A robot's harness, a bundle 40 mm across, passes up through the hollow reducer of its base axis, and this tube keeps the two apart. Heights count from the underside of the base's deck, which is 20 mm thick and has a 51 mm bore. The tube is put in from below and stays still. From 44 to 137 mm a gear sleeve of 53 mm bore spins round it at about 800 rpm in grease. Above, at 138 to 146 mm, sits a 50 × 72 × 8 rotary lip seal that turns with the robot at up to 148°/s. Grease must not pass the seal or the deck. Under the deck, the face round the bore is free to 71 mm diameter. We build 300 robots a year.

The lip seal governs: it wants a hard, ground 50 mm track. I turn the tube from hollow C45 bar, induction-harden the track and grind it. A 42 mm bore passes the bundle and leaves a 4 mm wall, and the outside clears the spinning sleeve by 1.5 mm.

The tube enters the seal from below, so its top 5 mm taper at about 20° to 46.4 mm and open the lip without cutting it. The track runs up to 151 mm, past the seal's upper face.

In the deck the tube has a seat of 51 mm, 20 mm long. It is 1 mm larger than the track, so the ground surface passes the deck's bore without touching. A groove with a 48 mm floor, 10 mm up the seat, takes an O-ring of 2 mm cord and squeezes it by a quarter. A flange 68 mm across and 6 mm thick bears on the deck's underside with four M4 screws on a 60 mm circle.

The part in build123d (millimetres):

```python
"""Cable tube."""

import math
from typing import NamedTuple
from build123d import *

LEAD = 0.6
FIT = 0.02
PITCHES = {3: 0.5, 4: 0.7, 5: 0.8, 6: 1, 8: 1.25, 10: 1.5, 14: 2}
TAP_DRILLS = {(3, 0.5): 2.5, (4, 0.7): 3.3, (5, 0.8): 4.2, (6, 1): 5, (8, 1.25): 6.8, (10, 1.5): 8.5, (10, 1): 9, (14, 2): 12, (14, 1.5): 12.5, (32, 1.5): 30.5}
CLEARANCE = {3: 3.4, 4: 4.5, 5: 5.5, 6: 6.6, 8: 9, 10: 11, 14: 15.5}
HEADS = {3: (5.5, 2.5), 4: (7, 3), 5: (8.5, 4), 6: (10, 5), 8: (13, 6), 10: (16, 8), 14: (21, 12)}  # ISO 4762: head, socket
DECK_UNDER = 120
GROOVE = (2.65, 1.55)
J1_TUBE, J1_TUBE_FLANGE, J1_TUBE_SCREW_R, J1_TUBE_RING = (50, 42, 156), (68, 6), 30, (48, 10)  # the O-ring: its bore and height
J1_TUBE_SEAT, J1_TUBE_NOSE = (51, 20), (46.4, 5)  # the seal's track passes the seat with room; its nose is the 20 degree lead-in of DIN 3760


def sin(degrees):
    return math.sin(math.radians(degrees))


def cos(degrees):
    return math.cos(math.radians(degrees))


def tan(degrees):
    return math.tan(math.radians(degrees))


def polar(r, angles, centre=(0, 0)):
    return [(centre[0] + r * cos(a), centre[1] + r * sin(a)) for a in angles]


def ring(r, count, start=0, centre=(0, 0)):
    return polar(r, [start + 360 * k / count for k in range(count)], centre)


def level(z, x=0, y=0):
    return Plane((x, y, z))


def rounded_path(points, closed):
    """Corners (place, radius) as runs of a line and an arc: [(start of the arc, its middle, its end)]."""
    runs = []
    for k, (p, r) in enumerate(points):
        if not r or not closed and k in (0, len(points) - 1):
            runs.append((p, p, p))
            continue
        a, b = (points[k - 1][0] - p).normalized(), (points[(k + 1) % len(points)][0] - p).normalized()
        half = a.get_angle(b) / 2
        runs.append((p + a * r / tan(half), p + (a + b).normalized() * (r / sin(half) - r), p + b * r / tan(half)))
    return runs


def figure(points):
    """A flat face through corners (u, v) or (u, v, radius)."""
    if sum(a[0] * b[1] - a[1] * b[0] for a, b in zip(points, [*points[1:], points[0]])) < 0:
        points = points[::-1]
    runs, edges = rounded_path([(Vector(*p[:2]), p[2] if len(p) > 2 else 0) for p in points], True), []
    for (a, m, b), after in zip(runs, runs[1:] + runs[:1]):
        if (a - b).length > 1e-6:
            edges.append(Edge.make_three_point_arc(a, m, b))
        if (b - after[0]).length > 1e-6:
            edges.append(Edge.make_line(b, after[0]))
    return Face(Wire(edges))


def turned(profile, plane=Plane.XY):
    """A solid of revolution about the plane's normal, from corners (r, height) or (r, height, radius)."""
    return plane * Solid.revolve(Plane.XZ * figure(profile), 360, Axis.Z)


def broken(profile, size=LEAD):
    """A turned profile with its outside corners chamfered."""
    points = [Vector(*p) for p in profile]
    hand, out = math.copysign(1, sum(a.cross(b).Z for a, b in zip(points, points[1:] + points[:1]))), []
    for before, p, after in zip(points[-1:] + points, points, points[1:] + points[:1]):
        a, b = (before - p).normalized(), (after - p).normalized()
        out += [p + a * size, p + b * size] if p.X and hand * b.cross(a).Z > 0.95 else [p]
    return [(round(p.X, 3), round(p.Y, 3)) for p in out]


def numbers(vector):
    return [round(v, 4) + 0.0 for v in vector]


def thread(male, d, pitch, start, end):
    return {"male": male, "d": d, "pitch": pitch, "from": numbers(start), "to": numbers(end)}


class Holes(NamedTuple):
    """Drilled from start to end along the plane's normal; with a pitch, tapped that far. seat: a counterbore's diameter and floor."""
    plane: Plane
    spots: list
    start: float
    end: float
    d: float
    pitch: float = 0
    seat: tuple = ()
    through: bool = True
    reamed: bool = False

    @property
    def way(self):
        return math.copysign(1, self.end - self.start)

    @property
    def drill(self):
        return TAP_DRILLS[self.d, self.pitch] if self.pitch else round(self.d - 0.2, 1) if self.reamed else self.d

    @property
    def bottom(self):
        return self.end if self.through else self.end + self.way * (0.5 if self.reamed else 2.5 * self.pitch)

    def cutters(self):
        mouth, r = self.start - self.way, self.d / 2
        profile = [(self.seat[0] / 2, mouth), (self.seat[0] / 2, self.seat[1]), (r, self.seat[1])] if self.seat else [(r, mouth)]
        if self.through:
            profile += [(r, self.end + self.way * 0.3), (0, self.end + self.way * 0.3)]
        else:
            profile += [(r, self.end), (self.drill / 2, self.end), (self.drill / 2, self.bottom), (0, self.bottom + self.way * 0.3 * self.drill)]
        hole = turned([(0, mouth), *profile])
        return [self.plane * (Pos(*at) * hole) for at in self.spots]

    def threads(self):
        return [thread(False, self.d, self.pitch, *[self.plane.from_local_coords((*at, z)) for z in (self.start, self.end)]) for at in self.spots]


class Bolts(NamedTuple):
    """A set of screws: the heights along the plane's normal at which the heads, or their washers, bear and the threads begin."""
    plane: Plane
    spots: list
    m: int
    length: int
    head: float
    face: float
    kind: str = "Screw"
    washer: float = 0

    @property
    def name(self):
        return f"{self.kind} M{self.m}x{self.length}"

    @property
    def way(self):
        return math.copysign(1, self.face - self.head)

    def tapped(self, through=None):
        end = self.head + self.way * (self.length - self.washer + 2 * PITCHES[self.m]) if through is None else through
        return Holes(self.plane, self.spots, self.face, end, self.m, PITCHES[self.m], through=through is not None)

    def clear(self, sunk_from=None):
        if sunk_from is None:
            return Holes(self.plane, self.spots, self.head, self.face, CLEARANCE[self.m])
        return Holes(self.plane, self.spots, sunk_from, self.face, CLEARANCE[self.m], seat=(math.ceil(HEADS[self.m][0] + 0.4), self.head))

    def within(self, plane):
        """The same screws in the coordinates of a piece that lies on that plane."""
        return self._replace(plane=Plane(plane.location.inverse() * self.plane.location))

    def places(self):
        return [self.plane.location * Pos(*at, self.head - self.way * self.washer) * Rot(90 + 90 * self.way, 0, 0) for at in self.spots]


def cuts(*features):
    return [cutter for feature in features for cutter in feature.cutters()]


J1_TUBE_AT = level(DECK_UNDER)
J1_TUBE_BOLTS = Bolts(J1_TUBE_AT, ring(J1_TUBE_SCREW_R, 4, 45), 4, 12, -J1_TUBE_FLANGE[1], 0)


def revolved(profile, *holes):
    """A turned piece with its holes."""
    with BuildPart() as piece:
        with BuildSketch(Plane.XZ):
            add(figure(profile))
        revolve(axis=Axis.Z)
        if holes:
            add(cuts(*holes), mode=Mode.SUBTRACT)
    return piece.part


def spigot(d, play=FIT):
    return (d - play) / 2


CABLE_TUBE_PROFILE = broken([(J1_TUBE[1] / 2, -J1_TUBE_FLANGE[1]), (J1_TUBE_FLANGE[0] / 2, -J1_TUBE_FLANGE[1]), (J1_TUBE_FLANGE[0] / 2, 0), (spigot(J1_TUBE_SEAT[0]), 0),
                             (spigot(J1_TUBE_SEAT[0]), J1_TUBE_SEAT[1]), (spigot(J1_TUBE[0]), J1_TUBE_SEAT[1] + 2), (spigot(J1_TUBE[0]), J1_TUBE[2] - J1_TUBE_NOSE[1]),
                             (J1_TUBE_NOSE[0] / 2, J1_TUBE[2]), (J1_TUBE[1] / 2, J1_TUBE[2])])
CABLE_TUBE_HOLES = J1_TUBE_BOLTS.within(J1_TUBE_AT).clear()


def mouth(link, holes, z=None):
    """At the mouth of a tapped hole, looking out of it."""
    return link * holes.plane.location * Pos(*holes.spots[0], holes.start if z is None else z) * Rot(90 + 90 * holes.way, 0, 0)


with BuildPart() as tube:
    add(revolved(CABLE_TUBE_PROFILE, CABLE_TUBE_HOLES))
    with BuildSketch(level(J1_TUBE_RING[1])):  # O-ring groove
        Circle(J1_TUBE[0])
        Circle(J1_TUBE_RING[0] / 2, mode=Mode.SUBTRACT)
    extrude(amount=GROOVE[0] / 2, both=True, mode=Mode.SUBTRACT)

result = tube.part
```
